Coolant pressure tries to push a hose fitting out of its plastic port. This piece locks it, and comes out by hand tool when the fitting or its O-ring is changed.

- Datum: the fitting's axis; the piece goes in from above, square to it.
- The fitting has a groove 1 mm wide and 6.5 mm across at its bottom, between shoulders of 8.5 and 9.3 mm. It must stay free to swivel.
- The port's barrel is 12.6 mm across above the axis. A slot 1 mm wide runs down each side, open outward, from 3.25 mm off the axis, to 5.2 mm below it.
- Push on the fitting: 27 N at the 4.5 bar proof pressure.
- It must not shake out, and must go in without tools.
- Room: 10 mm round the axis.
- Dry, warm air. 8,000 a year.

A flat fork does this in one piece: two legs in the slots and groove, and a bridge over the barrel. I cut it by laser from 0.8 mm hard stainless spring strip, so it has 0.2 mm of play in the 1 mm slots.

The legs stand 6.6 mm apart, just clear of the 6.5 mm groove, so the fitting can swivel. They overlap the 8.5 mm shoulder by 0.95 mm a side and pass its 27 N to the port. They end 5 mm below the axis, just short of the slots' floor.

A nib on each leg, 2 mm below the axis, reaches 0.35 mm into the gap. Going in, the nibs must spread by about 0.3 mm a side to pass the groove's widest point, then close beneath it. The bridge is only 1 mm high at the crown so that it can give that spread. Its outline is a 7.5 mm radius, which leaves an edge over the barrel to lever on.

The model, in CadQuery:

```python
"""Port fork."""

import cadquery as cq

fork_t = 0.8
fork_r = 7.5
fork_bridge = 1
fork_drop = 5
fork_gap, fork_root, nib_r, nib_h, nib_drop = 6.6, 0.4, 2, 0.35, 2

mouth = (
    cq.Workplane("XY")
    .circle(fork_r - fork_bridge)
    .extrude(fork_t)
    .intersect(cq.Workplane("XY").rect(fork_gap, 2 * fork_r).extrude(fork_t))
    .edges("|Z")
    .edges(">Y")
    .fillet(fork_root)
)

drop = (
    cq.Workplane("XY")
    .center(0, -fork_drop - fork_r / 2)
    .rect(2 * fork_r, fork_r)
    .extrude(fork_t)
)

nibs = (
    cq.Workplane("XY")
    .center(0, -nib_drop)
    .rarray(fork_gap + 2 * (nib_r - nib_h), 1, 2, 1)
    .circle(nib_r)
    .extrude(fork_t)
)

fork = cq.Workplane("XY").circle(fork_r).extrude(fork_t).cut(mouth).cut(drop).union(nibs)

result = fork
```
